The free end of a ball screw turns inside a hollow rod that slides along it. Something has to steady that end so that it does not whip. 300 pieces a year.

Datum: the shoulder where the screw's 20 mm body ends.

- Journal beyond the shoulder: 12 mm in diameter, with a retaining clip whose near face is 14 mm from the shoulder.
- Rod: steel, reamed to 25 mm inside. It slides 160 mm over the piece and never leaves it in service; at assembly it is pushed on from the tip.
- The screw turns at up to 2,000 rpm, while the rod hardly turns.
- Load: only the screw's own whip; no thrust.
- Some grease from the ball nut; no other lubrication.

The rubbing speed is π × 0.0245 m × 33 turns a second, about 2.6 m/s, under a very light load and with little grease. Acetal runs quietly against steel on those terms, and it cannot score the rod's bore.

I turn it from rod as a plain sleeve. The bore is 11.9 mm, so it grips the 12 mm journal and turns with the screw. All sliding then happens on the large outside, where the wear is spread. Its 14 mm length fills the space between shoulder and clip, so it cannot creep along the journal.

Outside it is Ø24.5, which leaves 0.5 mm in the rod. That is room for the press fit to swell it and for slight misalignment, while the screw's end can still move only about a quarter of a millimetre off centre. Both outer edges have 1 mm chamfers, so the rod slides on without shaving the plastic.

The part in FreeCAD (millimetres):

```python
"""Tip bush. Steadies the screw's free end in the rod's bore."""

import FreeCAD as App
import Part
from FreeCAD import Vector

LEAD_IN = 0.5
PLASTIC_PRESS = 0.1
JOURNAL_D = 12
TIP_D, TIP_L, TIP_EDGE = 24.5, 14, 1


def half_section(*points):
    """A profile of (radius, z) to be turned about Z."""
    corners = [Vector(r, 0, z) for r, z in points]
    return Part.Face(Part.makePolygon(corners + corners[:1]))


r, b = TIP_D / 2, (JOURNAL_D - PLASTIC_PRESS) / 2

section = half_section(
    (b + LEAD_IN, 0),
    (r - TIP_EDGE, 0),
    (r, TIP_EDGE),
    (r, TIP_L - TIP_EDGE),
    (r - TIP_EDGE, TIP_L),
    (b, TIP_L),
    (b, LEAD_IN),
)
bush = section.revolve(Vector(0, 0, 0), Vector(0, 0, 1), 360)

result = bush
Part.show(result)
```
